- Keeps rain and wash water out of the breather holes in a spray tank's filler cap, while air still gets in.
- Datum: centre of the cap's flat top.
- Breathers: three 3 mm holes on a 12 mm radius.
- Air to pass: 11 L/min as the tank empties.
- For fixing, the cap has a 4.5 mm hole in its middle, reached from below; the wall there is 4.3 mm thick.
- Ribs on the cap start at a radius of 32 mm and limit the width.
- No load beyond a gloved hand. Sun, rain and splashes of crop chemicals.
- 16,000 a year.

A hood with its air gap at the bottom sheds water and needs no moving part. This one is 54 mm across and 22 mm high, inside the cap's ribs. Its rim stands 5 mm above the cap, because rain can stand 2 to 3 mm deep on flat plastic and the breathers are flush with the cap's top. With the rim only 1 mm up, such water would shut the air gap, and the emptying tank would suck it in under the rim.

The hood alone doesn't stop water that is driven in level under the rim. For that, the cap's designer is asked for a moulded ring round the breathers, 6 mm high, from a radius of 18 to 19.5 mm. There it stands outside the valve under the breathers, whose lip seals against the cap's underside out to a radius of 16.5 mm and would leak at a sink mark. The hood is drawn to clear the ring by 2.56 mm: 39π × 2.56 is 314 mm² of opening, nearly fifteen times the area of the three breathers, so the hood doesn't throttle them.

UV-stabilised polypropylene with 30% glass is chosen because it stands both years of sun and splashes of crop chemicals, and the shape moulds in a plain two-part tool. ASA would stand the sun, but not the splashes: many concentrates carry aromatic solvents or ketones, which attack it and crack it where it is under lasting tension, as round the screw.

A central boss rests on the cap and sets the air gap. It has a blind 3.45 mm hole, 19.5 mm deep, so that no thick lump is left under the roof. A 4.2 × 16 mm tapping screw comes up through the cap and bites 11.7 mm into it, so no screw shows or leaks on top. Inside, the hood clears the breathers to a radius of at least 14.5 mm. Six ribs stand on the skirt.

The part in build123d (millimetres):

```python
"""Vent knob. Hood over the cap's breathers; air comes in under its rim."""

import math
from build123d import *

def sin(degrees):
    return math.sin(math.radians(degrees))


def tan(degrees):
    return math.tan(math.radians(degrees))


def corners(x, y):
    return [(x, y), (-x, y), (-x, -y), (x, -y)]


DRAFT = 1
PIN_DRAFT = 0.6


def outline(*points):
    """A flat face through corners (x, y) or (x, y, radius)."""
    spots, ends, edges = [Vector(*p[:2]) for p in points], [], []
    for k, point in enumerate(points):
        here = spots[k]
        back, on = (spots[k - 1] - here).normalized(), (spots[(k + 1) % len(spots)] - here).normalized()
        radius, half = point[2] if len(point) > 2 else 0, back.get_angle(on) / 2
        reach = radius / tan(half)
        crown = here + (back + on).normalized() * (radius / sin(half) - radius) if radius else None
        ends.append((here + back * reach, crown, here + on * reach))
    for k, (start, crown, end) in enumerate(ends):
        if (start - ends[k - 1][2]).length > 1e-6:
            edges.append(Edge.make_line(ends[k - 1][2], start))
        if crown is not None:
            edges.append(Edge.make_three_point_arc(start, crown, end))
    face = Face(Wire(edges))
    return face if face.normal_at().Z > 0 else outline(*points[::-1])


def rect(wide, long, radius=0, at=(0, 0)):
    return outline(*[(at[0] + x, at[1] + y, radius) for x, y in corners(wide / 2, long / 2)])


def disc(d, at=(0, 0)):
    return Face(Wire.make_circle(d / 2, Plane((*at, 0))))


def prism(shape, start, end, draft=0, edge=0, on=Plane.XY):
    """The shape extruded from height start to height end; it narrows by draft, and its far edge is rounded."""
    high = abs(end - start)
    solid = Solid.extrude_taper(shape, (0, 0, high), draft) if draft else Solid.extrude(shape, (0, 0, high))
    if edge:
        solid = solid.fillet(edge, solid.faces().sort_by(Axis.Z)[-1].edges())
    if end < start:
        solid = solid.mirror(Plane.XY)
    return solid.moved(on.location * Pos(0, 0, start))


def turned(*profile, on=Plane.XY):
    """Revolved from corners (radius, z) or (radius, z, rounding)."""
    return Solid.revolve(outline(*profile).moved(Plane.XZ.location), 360, Axis.Z).moved(on.location)


def spun(solid, count, start=0):
    return [solid.rotate(Axis.Z, start + 360 * k / count) for k in range(count)]


def join(*solids):
    add(list(solids))


def cut(*solids):
    add(list(solids), mode=Mode.SUBTRACT)


with BuildPart() as knob:
    # The rim stands 5 above the cap, clear of standing rain; the skirt clears the cap's ring, which is 6 high
    join(turned((0, 20), (14.5, 20, 1), (16, 9), (24, 8), (25, 5), (27, 5), (26.95, 6.4), (25.5, 10, 1), (18, 11, 1), (16.3, 22, 3), (0, 22)), prism(disc(8.6), 21, 0, DRAFT))
    join(*spun(prism(rect(9, 2.4, 1, (20.5, 0)), 10, 19, 2), 6))
    cut(prism(disc(3.45), 0, 19.5, PIN_DRAFT))

result = knob.part
```
